- What it does: right half of the dark funnel round a diving drone's headlight. It fills the gap between hull skin and window and keeps stray light from the camera above.
- Datum: x from the centre plane, y aft of the nose, z above the keel, in mm. The light's axis is at z 70.
- Hull skin: a round opening of 92.2; the front edge must lie flush with the curved nose.
- Window: 60 across, front face at y 31. Its retaining ring, 82 across, starts at y 38, with screw heads 1.7 proud.
- Left half: meets this one at x 0. It carries a sprung hook, at y 37 to 44, whose catching face slopes: it lies 5.1 to the right of the centre plane at its foot and 6 at its top. The arm's top is at z 25 and the barb's at z 26.3.
- The hook must hold the hull halves shut against about 5 N of flow, and let go when they are swung open.
- Sea water all round, no pressure difference.
- Yearly need: 300.

The load is a few newtons, but the shape is awkward: a thin cone inside a thin rim, hollow behind, with a catch reaching back from it. Laser-sintered PA12 makes that in one piece without slides, and dyeing it black cuts glare.

The outside is 91.8 mm across, which leaves a thin glue gap in the hull's opening, and its front is cut to the hull's own surface. The cone is about 2 mm thick. It narrows to 61 mm, so it clears the window by 0.5 mm all round. Apart from its catch, the piece ends at y 36, 2 mm short of the retaining ring, which just clears the screw heads.

The catch is a plain bar, 4.8 wide, 12 long and 3 high. It sits on the rim for 4 mm and runs back over the hook, 0.7 mm below the retaining ring. Its underside is at z 25.3, so the barb overlaps it by 1 mm: enough to hold 5 N, little enough to slip off when the halves swing apart.

CAD program (build123d, mm):

```python
"""Right surround. With the bar that the barb catches."""

import math
from bisect import bisect
from functools import cache
from itertools import accumulate
from build123d import *

CAMERA_Z = 268
LIGHT_Z = 70
PAST = 3  # the surface runs on past the centre plane, which drafts the seam
NOSE_R = 58
KEEL_SLOPE = 0.01  # the stations run on below z = 0, where the keel is cut flat to stand on, with this draft
STATIONS = [  # seam (y, z), crease (y, z), notch (y, z), share of the width, lean, fullness of band, of flank
    ((455, 314), (478, 283), (477, 279), 0.00, 0.10, 4.0, 2.0),
    ((453, 315), (475, 283), (473, 271), 0.38, 0.16, 4.5, 2.0),
    ((445, 316), (464, 283), (463, 259), 0.69, 0.26, 5.0, 2.0),
    ((426, 320), (443, 284), (441, 246), 0.91, 0.34, 5.5, 2.0),
    ((390, 326), (404, 285), (402, 235), 0.99, 0.28, 5.0, 2.0),
    ((335, 333), (345, 287), (348, 227), 1.00, 0.16, 4.0, 2.2),
    ((270, 338), (280, 289), (310, 221), 1.00, 0.07, 3.4, 2.8),
    ((195, 342), (210, 291), (297, 214), 1.00, 0.03, 3.0, 4.0),
    ((120, 340), (148, 292), (293, 206), 1.00, 0.03, 2.6, 5.4),
    ((55, 335), (104, 290), (292, 199), 1.00, 0.03, 2.2, 6.4),
    ((6, 325), (78, 279), (292, 192), 1.00, 0.03, 2.0, 6.8),
    ((-12, 296), (64, 262), (292, 185), 1.00, 0.03, 2.0, 7.0),
    ((-7, 252), (55, 240), (292, 179), 1.00, 0.04, 2.0, 7.0),
    ((5, 205), (47, 208), (292, 173), 1.00, 0.05, 1.8, 7.0),
    ((7, 160), (44, 166), (292, 166), 1.00, 0.06, 1.8, 7.0),
    ((8, 112), (45, 122), (292, 158), 1.00, 0.06, 1.9, 7.0),
    ((12, 62), (50, 86), (292, 150), 1.00, 0.08, 2.2, 6.8),
    ((27, 20), (68, 62), (292, 141), 1.00, 0.18, 2.6, 6.4),
    ((72, -1), (106, 51), (292, 132), 1.00, 0.26, 3.0, 5.8),
    ((150, -5), (165, 48), (293, 123), 1.00, 0.28, 3.4, 4.6),
    ((230, -5), (230, 47), (298, 114), 1.00, 0.26, 3.6, 3.0),
    ((300, -5), (295, 46), (316, 106), 1.00, 0.24, 3.4, 2.0),
    ((360, -5), (355, 45), (356, 98), 1.00, 0.24, 3.2, 1.8),
    ((408, -2), (406, 45), (406, 89), 0.99, 0.22, 3.0, 1.8),
    ((443, 8), (443, 45), (443, 75), 0.90, 0.18, 2.6, 1.8),
    ((465, 22), (465, 45), (464, 62), 0.69, 0.14, 2.2, 1.9),
    ((475, 35), (476, 45), (475, 53), 0.38, 0.10, 2.0, 2.0),
    ((478, 42), (479, 45), (478, 48), 0.00, 0.10, 2.0, 2.0),
]
FLANK_Y = (30, 80, 140, 200, 260, 320, 400, 490)
FLANK = {  # half-widths at FLANK_Y, by height
    45: (60, 72, 79, 79, 74, 67, 54, 35),
    110: (59, 68, 72, 70, 66, 60, 49, 33),
    200: (58, 65, 69, 69, 66, 62, 53, 38),
    290: (56, 64, 69, 71, 69, 65, 56, 40),
}
SURROUND_R = 46
BOND = 0.08
NOSE_CATCH = (37, 44, 22.5, 25)  # y and z of the arm that holds the halves together under the light
FRONT = 46
WINDOW_R = 30
WINDOW_RING_T = 8


def block(x0, x1, y0, y1, z0, z1):
    return Solid.make_box(x1 - x0, y1 - y0, z1 - z0, Plane((x0, y0, z0)))


def rod(start, end, d, d_end=None):
    """A cylinder, or a cone that ends in d_end, between two points."""
    way = Vector(end) - Vector(start)
    plane = Plane(start, z_dir=way)
    return Solid.make_cone(d / 2, d_end / 2, way.length, plane) if d_end else Solid.make_cylinder(d / 2, way.length, plane)


def across(*levels):
    """A ruled loft along x through (x, side view) pairs."""
    return Solid.make_loft([Plane.YZ.offset(x) * wire for x, wire in levels], ruled=True)


def one(shape):
    """The largest solid of a cut."""
    return max(Compound(shape if isinstance(shape, list) else [shape]).solids(), key=lambda s: s.volume)


@cache
def fair(xs, ys):
    """The natural cubic spline through ys at xs, as a function."""
    h = [b - a for a, b in zip(xs, xs[1:])]
    bend = [0.0] * len(xs)
    for _ in range(30):
        for i in range(1, len(h)):
            kink = (ys[i + 1] - ys[i]) / h[i] - (ys[i] - ys[i - 1]) / h[i - 1]
            bend[i] = (6 * kink - h[i - 1] * bend[i - 1] - h[i] * bend[i + 1]) / (2 * (h[i - 1] + h[i]))

    def at(x):
        i = min(max(bisect(xs, x) - 1, 0), len(h) - 1)
        b = (x - xs[i]) / h[i]
        a = 1 - b
        return a * ys[i] + b * ys[i + 1] + ((a**3 - a) * bend[i] + (b**3 - b) * bend[i + 1]) * h[i] ** 2 / 6

    return at


def flank(y, z):
    """The flank's half-width before it rounds off into the notch."""
    shares = [fair(tuple(FLANK), tuple(float(i == k) for i in FLANK))(z) for k in FLANK]
    return sum(share * fair(FLANK_Y, row)(y) for share, row in zip(shares, FLANK.values()))


def evenly(points, count):
    run = [0, *accumulate(math.dist(a, b) for a, b in zip(points, points[1:]))]
    out = []
    for k in range(count + 1):
        s = run[-1] * k / count
        i = min(bisect(run, s) - 1, len(run) - 2)
        t = (s - run[i]) / (run[i + 1] - run[i])
        out.append(tuple(a + (b - a) * t for a, b in zip(points[i], points[i + 1])))
    return out


def station(s, inset):
    """The section at station s: the band from the seam to the crease, and the flank from there to the notch."""
    last = len(STATIONS) - 1
    columns = [fair(tuple(range(last + 1)), c) for c in zip(*[(*a, *b, *c, *rest) for a, b, c, *rest in STATIONS])]
    here, before, after = ([c(v) for c in columns] for v in (s, max(s - 0.3, 0), min(s + 0.3, last)))
    seam, crease, notch = (complex(*here[k:k + 2]) for k in (0, 2, 4))
    seam_way, notch_way = (complex(*after[k:k + 2]) - complex(*before[k:k + 2]) for k in (0, 4))
    tip = 1 / (1 + (min(s, last - s) / 2.2) ** 4)
    seam += inset * (1j * seam_way / abs(seam_way) - 0.6 * tip * (s < last / 2))
    notch -= inset * 1j * notch_way / abs(notch_way)
    crease -= inset * 1.25 * tip
    share, lean, band_power, flank_power = here[6:]

    def with_nose(p, width, left):
        """The square of the half-width at p, where the camera's nacelle is blended in."""
        body = ((width + PAST - inset) * min(share, 1.003)) ** 2 * left
        r = NOSE_R - inset * 1.4
        nose = (r + PAST) ** 2 * (1 - ((p.imag - CAMERA_Z) / r) ** 2 - ((p.real - 8) / (38 if p.real < 8 else 110)) ** 2)
        blend = 400 + 3400 * min(max((CAMERA_Z - p.imag) / 60, 0), 1) ** 2
        return max(body, nose) + max(blend - abs(body - nose), 0) ** 3 / (6 * blend**2)

    widest = flank(crease.real, crease.imag)
    band = lambda u: with_nose(crease + (seam - crease) * u, widest, (1 - lean * u) ** 2 * (1 - u**band_power))
    side = lambda u: with_nose(p := crease + (notch - crease) * u, flank(p.real, p.imag), 1 - u**flank_power)
    low, high = 1, 2
    for _ in range(24):
        low, high = ((low + high) / 2, high) if band((low + high) / 2) > 0 else (low, (low + high) / 2)
    edges = []
    for squared, end, reach, count, way in ((band, seam, low, 14, -1), (side, notch, 1, 20, 1)):
        steps = [reach * math.sin(k * math.pi / 160) for k in range(81)]
        spots = [crease + (end - crease) * u for u in steps]
        line = [(math.sqrt(max(squared(u), 0)) * (u < reach) - PAST, p.real, p.imag) for u, p in zip(steps, spots)]
        edges.append(Edge.make_spline(evenly(line, count)[::way], parameters=list(range(count + 1))))
    return Wire(edges)


@cache
def hull(inset=0):
    """The left half of the bare hull, or of what lies inset inside it."""
    skin = Shell.make_loft([station(k / 2, inset) for k in range(2 * len(STATIONS) - 1)])
    stock = across(*((x, Wire.make_polygon([(-60, low := inset + x * KEEL_SLOPE), (540, low), (540, 380), (-60, 380)])) for x in (-inset / 4, 120)))
    parts = Compound(stock.split(skin, keep=Keep.ALL)).solids()
    return min(parts, key=lambda s: s.bounding_box(optimal=False).size.X)


def hoop(r, y, sweep=lambda turn: 0):
    """A ring about the y axis at y, which sweep(angle from the top) may bend out of its plane."""
    turns = [2 * math.pi * k / 24 for k in range(24)]
    return Wire(Edge.make_spline([Vector(r * math.sin(t), y + sweep(t), r * math.cos(t)) for t in turns], periodic=True, parameters=list(range(25))))


def funnel(*hoops):
    return Solid.make_loft([hoop(*h) for h in hoops], ruled=True)


@cache
def surround():
    """Half of the black funnel in front of the light window."""
    sweep = lambda turn: 13.5 * math.sin(turn / 2) ** 2 + 8 * math.sin(turn) ** 2 + 3 * math.sin(turn / 2) ** 8
    at = Pos(Z=LIGHT_Z)
    with BuildPart() as half:
        add(hull() & rod((0, -5, LIGHT_Z), (0, FRONT - WINDOW_RING_T - 2, LIGHT_Z), 2 * (SURROUND_R - BOND)))
        add(block(-9, BOND, -20, 60, 0, 130), mode=Mode.SUBTRACT)
        add(at * funnel((43.6, -8), (43.4, 9, sweep), (WINDOW_R + 0.5, 32.5), (WINDOW_R + 0.4, 40)), mode=Mode.SUBTRACT)
        add(at * funnel((44.2, 42), (44, 11.6, sweep), (WINDOW_R + 2, 34), (WINDOW_R + 1.9, 41)).cut(funnel((20, 30), (20, 50))), mode=Mode.SUBTRACT)
    return one(half.part)


front, rear, _, top = NOSE_CATCH
with BuildPart() as half:
    add(surround())
    add(block(0.2, 5, front - 5, rear, top + 0.3, top + 3.3))

result = one(half.part).mirror(Plane.YZ)
```
